This part carries a skateboard truck's wheels and slides along ledges on its top. Datum: axle centre; x along the axle, y towards the kingpin, z away from the deck.

- Steel axle, 7.94 mm thick, 8.2 mm over its middle 70 mm, with two grooves and a knurl between them, to be fixed inside for good. Washers bear at x ±68.5.
- Pivot: a 12 mm round-bottomed cup centred at y −9.4, z −41.8, leaning 20°, top towards +y.
- Two 25 mm bushings (spares 25.4) clamp it about y 24.3, z −15.3, on a 9.53 mm kingpin leaning 15°, top towards −y. The pin rocks 19° each way.
- Above them sit a 21.5 mm washer and a nut that needs a socket. The pin's tip reaches z 6.1; the sliding face must stand 2 mm higher.

A landing puts 2,000 N towards the deck at x ±81.4, or 4,000 N on top. Make 100,000 yearly.

Casting the part round the axle fixes it without a 137 mm deep hole. The alloy is A356, gravity die cast and treated to T6, which yields at 165 MPa.

Each arm deepens inwards along an arc. At x = 45 it is about 17 x 20.6 mm; as an ellipse, 2,000 N x 36.4 mm / 708 mm³ = 103 MPa.

The barrel over the axle has a radius of 9 mm in the middle, which puts the sliding face 2.9 mm above the pin's tip.

The stub is 12 mm thick with a ball end, so it can rock in its cup. The ring between the bushings is 3.5 mm thick, with a 16 mm hole that clears the pin at full swing. Its seats are 25.4 mm across with 3° of draft, and the upper one opens into a bowl for washer and socket. The bowl leaves only 2.2 mm of aluminium over the axle. Hollow cheeks sweep from ring to barrel without a notch.

The part in CadQuery (millimetres):

```python
"""Hanger. The origin is the axle's centre, as in the brief, but z runs up the web, whose top leans 10.5° towards +y from the brief's z."""

from math import cos, hypot, radians, sin, sqrt, tan
import cadquery as cq

INCH = 25.4
AXLE_Y, AXLE_Z = -9, 52  # from the middle of the four deck screws and from the deck; a socket passes the web to their nuts
WEB_LEAN, PIVOT_LEAN, KINGPIN_LEAN = 10.5, 20, 15  # from upright
HEAD_Y, HEAD_Z = 23, 8  # where the kingpin's head bears
DRAFT = 3
SEAT_D = INCH  # both bushing seats take standard skate bushings, up to 1 inch across
SEAT_H = 15
HANGER_W, BARREL_END_R, BARREL_MID_R = 137, 8.5, 9
WEB_ARC_R, WEB_TIP = 84, 4.5  # the web's lower edge is an arc from each end, blunted where the two meet
WEB_TAPER, WEB_EDGE, WEB_END_EDGE = 4.2, 4.5, 7.3  # lean of its faces; depth of its rounded edge, in the middle and at the ends
WEB_STEPS = 20
NECK_DEPTH, NECK_FILLET, STUB_L, STUB_D = 33, 4, 10, 12
RING_WEB, RING_HOLE, RING_SEAT_DEPTH, SEAT_CORNER = 3.5, 16, 1.25, 0.8  # between the bushings
YOKE_ROWS = [(-3.5, 15, 16.1), (5, 17, 26), (20, 22, 55)]  # height, radius, half width at the root
YOKE_L, YOKE_DRAFT, YOKE_EDGE_R, YOKE_FILLET = 40, 1.5, 1.5, 3
YOKE_TOP = [(19, 4.5), (0, 8), (-16, 18.5)]  # y, height: its cheeks rise in one sweep from the ring to the barrel
BOWL_ROWS = [(5, 15, 12.85), (10, 20, 13), (48, 25, 13.7)]  # height, radius, reach toward the axle: room for the cup washer and a socket
AXLE_D = 5 / 16 * INCH
AXLE_L = 8 * INCH
SHANK_D, SHANK_L, SHANK_LEAD = 8.2, 70, 1  # the middle, deep in the casting, stays unground
GROOVE_D, GROOVE_W, GROOVE_X = 7.2, 3, 30  # two grooves key it in the casting; the knurl between them keeps it from turning, and its teeth are left out
TIP_CHAMFER = 0.7
LOWER_H = 13
RING_H = SEAT_H + LOWER_H + RING_WEB / 2
AXLE = cq.Location((0, AXLE_Y, AXLE_Z), (1, 0, 0), -WEB_LEAN)
KINGPIN = cq.Location((0, HEAD_Y, HEAD_Z), (1, 0, 0), KINGPIN_LEAN)
NECK = cq.Location((0, 0, -NECK_DEPTH), (1, 0, 0), WEB_LEAN - PIVOT_LEAN)  # in the hanger
RING = AXLE.inverse * KINGPIN * cq.Location((0, 0, RING_H))  # in the hanger


def slope(degrees):
    return tan(radians(degrees))


def side_view(place, y, z):
    """Where a point of a tilted frame lies, as (y, z)."""
    point = (place * cq.Location((0, y, z))).toTuple()[0]
    return point[1], point[2]


def ball_end(radius, height):
    """A ball at the origin with a shank that rises from it."""
    return (
        cq.Workplane("YZ")
        .moveTo(0, -radius)
        .threePointArc((radius * sqrt(0.5), -radius * sqrt(0.5)), (radius, 0))
        .lineTo(radius, height)
        .lineTo(0, height)
        .close()
        .revolve(360, (0, 0), (0, 1))
    )


def web_section(x):
    """Round over the axle, flat on both faces, rounded at the lower edge."""
    out = abs(x) / (HANGER_W / 2)
    radius = BARREL_MID_R - (BARREL_MID_R - BARREL_END_R) * out ** 2
    depth = BARREL_END_R + WEB_ARC_R - sqrt(WEB_ARC_R ** 2 - (HANGER_W / 2 - hypot(x, WEB_TIP)) ** 2)
    edge = WEB_EDGE + (WEB_END_EDGE - WEB_EDGE) * out ** 4
    top_y, top_z = radius * cos(radians(WEB_TAPER)), -radius * sin(radians(WEB_TAPER))
    low_y, low_z = top_y - (depth - edge + top_z) * slope(WEB_TAPER), edge - depth
    bulge_y, bulge_z = low_y - slope(WEB_TAPER) * edge * 4 / 3, low_z - edge * 4 / 3
    return (
        cq.Workplane("YZ", origin=(x, 0, 0))
        .moveTo(-top_y, top_z)
        .threePointArc((0, radius), (top_y, top_z))
        .lineTo(low_y, low_z)
        .bezier([(bulge_y, bulge_z), (-bulge_y, bulge_z), (-low_y, low_z)], includeCurrent=True)
        .close()
        .val()
    )


def yoke_section(height, radius, root):
    """The ring, with hollow flanks that sweep out to the web. It tips a little, which gives the underside its draft."""
    side_x, side_y = radius * cos(radians(YOKE_DRAFT)), radius * sin(radians(YOKE_DRAFT))
    flank = cq.Edge.makeTangentArc(
        cq.Vector(side_x, side_y, 0), cq.Vector(slope(YOKE_DRAFT), -1, 0), cq.Vector(root, -YOKE_L, 0)
    )
    middle = flank.positionAt(0.5)
    return (
        cq.Workplane(cq.Plane(RING * cq.Location((0, 0, height), (1, 0, 0), YOKE_DRAFT)))
        .moveTo(-side_x, side_y)
        .threePointArc((0, radius), (side_x, side_y))
        .threePointArc((middle.x, middle.y), (root, -YOKE_L))
        .lineTo(-root, -YOKE_L)
        .threePointArc((-middle.x, middle.y), (-side_x, side_y))
        .close()
        .val()
    )


def seat_core(depth):
    cone = cq.Solid.makeCone(SEAT_D / 2, SEAT_D / 2 + depth * slope(DRAFT), depth)
    return cq.Workplane(obj=cone).edges("<Z").fillet(SEAT_CORNER)


def upper_seat():
    """The upper bushing's seat, which opens into a bowl."""
    mouth_r = SEAT_D / 2 + RING_SEAT_DEPTH * slope(DRAFT)
    rows = [(RING_WEB / 2 + RING_SEAT_DEPTH, mouth_r, mouth_r)] + BOWL_ROWS
    bowl = cq.Solid.makeLoft(
        [
            cq.Wire.makeCircle(radius, cq.Vector(0, radius - reach, height), cq.Vector(0, 0, 1))
            for height, radius, reach in rows
        ],
        True,
    )
    room = seat_core(RING_SEAT_DEPTH).translate((0, 0, RING_WEB / 2)).union(cq.Workplane(obj=bowl))
    return cq.Workplane(obj=room.val().moved(RING))


def lower_seat():
    """The lower bushing's seat, and the oversize hole in which the kingpin sways."""
    hole = cq.Solid.makeCone(RING_HOLE / 2 + 0.3, RING_HOLE / 2, RING_WEB, cq.Vector(0, 0, -RING_WEB / 2))
    room = (
        seat_core(10)
        .rotate((0, 0, 0), (1, 0, 0), 180)
        .translate((0, 0, -RING_WEB / 2))
        .union(cq.Workplane(obj=hole))
    )
    return cq.Workplane(obj=room.val().moved(RING))


def yoke():
    """Carries the ring behind the web."""
    front, middle, back = [side_view(RING, *point) for point in YOKE_TOP]
    below_top = (
        cq.Workplane("YZ", origin=(-HANGER_W / 2, 0, 0))
        .moveTo(*front)
        .threePointArc(middle, back)
        .lineTo(back[0], -YOKE_L)
        .lineTo(2 * YOKE_L, -YOKE_L)
        .close()
        .extrude(HANGER_W)
    )
    return (
        cq.Workplane(obj=cq.Solid.makeLoft([yoke_section(*row) for row in YOKE_ROWS]))
        .faces("%PLANE")
        .faces("<Z")
        .edges("not <Y")
        .fillet(YOKE_EDGE_R)
        .intersect(below_top)
        .faces("%CYLINDER")
        .faces(cq.selectors.AreaNthSelector(-1))
        .edges("not <Y")
        .fillet(YOKE_EDGE_R)
    )


def hanger_body():
    """The hanger's outside. The axle lies along x, the web in the plane y = 0."""
    web = cq.Solid.makeLoft([web_section(HANGER_W / 2 * k / WEB_STEPS) for k in range(-WEB_STEPS, WEB_STEPS + 1)])
    stub = ball_end(STUB_D / 2, STUB_L + 2).val().moved(NECK * cq.Location((0, 0, -STUB_L)))
    # the stub's root, on the web's lower edge
    stub_root = cq.selectors.BoxSelector(
        (-STUB_D, -STUB_D, -NECK_DEPTH - STUB_D / 2),
        (STUB_D, STUB_D, -NECK_DEPTH + STUB_D / 2),
        boundingbox=True,
    )
    # the yoke's root, on the web's face
    yoke_root = cq.selectors.BoxSelector(
        (-YOKE_L, 0, -NECK_DEPTH + STUB_D / 2),
        (YOKE_L, BARREL_MID_R + 1, 0),
        boundingbox=True,
    )
    return (
        cq.Workplane(obj=web)
        .union(cq.Workplane(obj=stub))
        .edges(stub_root)
        .fillet(NECK_FILLET)
        .union(yoke())
        .edges(yoke_root)
        .fillet(YOKE_FILLET)
    )


def make_axle():
    lead_z = SHANK_L / 2 + SHANK_LEAD
    shank = (
        cq.Workplane("XZ")
        .polyline([
            (0, -lead_z),
            (AXLE_D / 2, -lead_z),
            (SHANK_D / 2, -SHANK_L / 2),
            (SHANK_D / 2, SHANK_L / 2),
            (AXLE_D / 2, lead_z),
            (0, lead_z),
        ])
        .close()
        .revolve(360, (0, 0), (0, 1))
    )
    grooves = (
        cq.Workplane("XZ")
        .pushPoints([(SHANK_D / 2, z) for z in (-GROOVE_X, GROOVE_X)])
        .rect(SHANK_D - GROOVE_D, GROOVE_W)
        .revolve(360, (0, 0), (0, 1))
    )
    return (
        cq.Workplane()
        .cylinder(AXLE_L, AXLE_D / 2)
        .edges("%CIRCLE")
        .chamfer(TIP_CHAMFER)
        .union(shank)
        .cut(grooves)
    )


result = (
    hanger_body()
    .cut(upper_seat())
    .cut(lower_seat())
    .cut(make_axle().rotate((0, 0, 0), (0, 1, 0), 90))
)
```
